Four corner posts hold up two cargo shelves, a display and an equipment tray inside a robot's body. One design serves all four corners. Heights are from the top of the body floor.

- Floor at 0 and tray at 542.96 mm, each fixed by an M5 screw on the post's axis.
- Shelf rails: an M5 stud passes right through the post, across the robot, at 38.5 and 263.5 mm.
- Front posts: each shelf is also fixed to the front face by M5, at 33 and 258 mm.
- Rear posts: a display bracket is fixed to the outer side face by M5, at 344 and 469 mm.
- These last fixings need height adjustment.
- Cargo: 250 N a shelf, shared by four posts. Panels between the posts take sideways loads.
- 2,000 a year.

The adjustable fixings decide this one. Standard 20 x 20 mm slotted profile in 6063-T6 takes an M5 slot nut at any height on any face, so the same post serves front and rear.

It is sawn to 542.96 mm. The core hole is tapped M5, 15 mm deep at both ends, for floor and tray. Two 5.5 mm holes are drilled right across at 38.5 and 263.5 mm for the rail studs, because the shelves' height must not depend on where a nut was clamped.

Strength hardly matters: two loaded shelves put 125 N on a post, and on about 186 mm² that is under 1 MPa.

The model, in CadQuery:

```python
"""Post."""

import cadquery as cq

SHEET = 3.04
M5_FREE = 5.5
FOOT_Z = 228  # lower edge of the white body
FLOOR_TOP = FOOT_Z + SHEET
END_THREAD = 15
POST = 20
POST_LIP = 1.8
TRAY_Z = 774
BAYS = {"lower": 285, "upper": 510}
RAIL = (38, 13)
RAIL_WALL = 2.5
SHELF_LIP = 32
RAIL_Z = RAIL[0] / 2 - RAIL_WALL - SHELF_LIP


def profile(length):
    """20 x 20 profile with four T-slots and a core hole for M5."""
    body = cq.Workplane("XY").rect(POST, POST).extrude(length).edges("|Z").fillet(1.5)
    lip = POST / 2 - POST_LIP
    half = [(4, 2.7), (6.8, 5.5), (lip, 5.5), (lip, 3.1), (11, 3.1)]
    slot = (
        cq.Workplane("XY")
        .polyline([(x, -y) for x, y in half] + half[::-1])
        .close()
        .extrude(length)
    )
    for angle in (0, 90, 180, 270):
        body = body.cut(slot.rotate((0, 0, 0), (0, 0, 1), angle))
    return body.cut(cq.Workplane("XY").circle(2.1).extrude(length))


length = TRAY_Z - FLOOR_TOP
end_threads = (
    cq.Workplane("XY")
    .circle(5 / 2)
    .extrude(END_THREAD)
    .union(cq.Workplane("XY", origin=(0, 0, length)).circle(5 / 2).extrude(-END_THREAD))
)
rail_holes = (
    cq.Workplane("YZ")
    .pushPoints([(0, z + RAIL_Z - FLOOR_TOP) for z in BAYS.values()])
    .circle(M5_FREE / 2)
    .extrude(POST, both=True)
)

result = profile(length).cut(end_threads).cut(rail_holes)
```
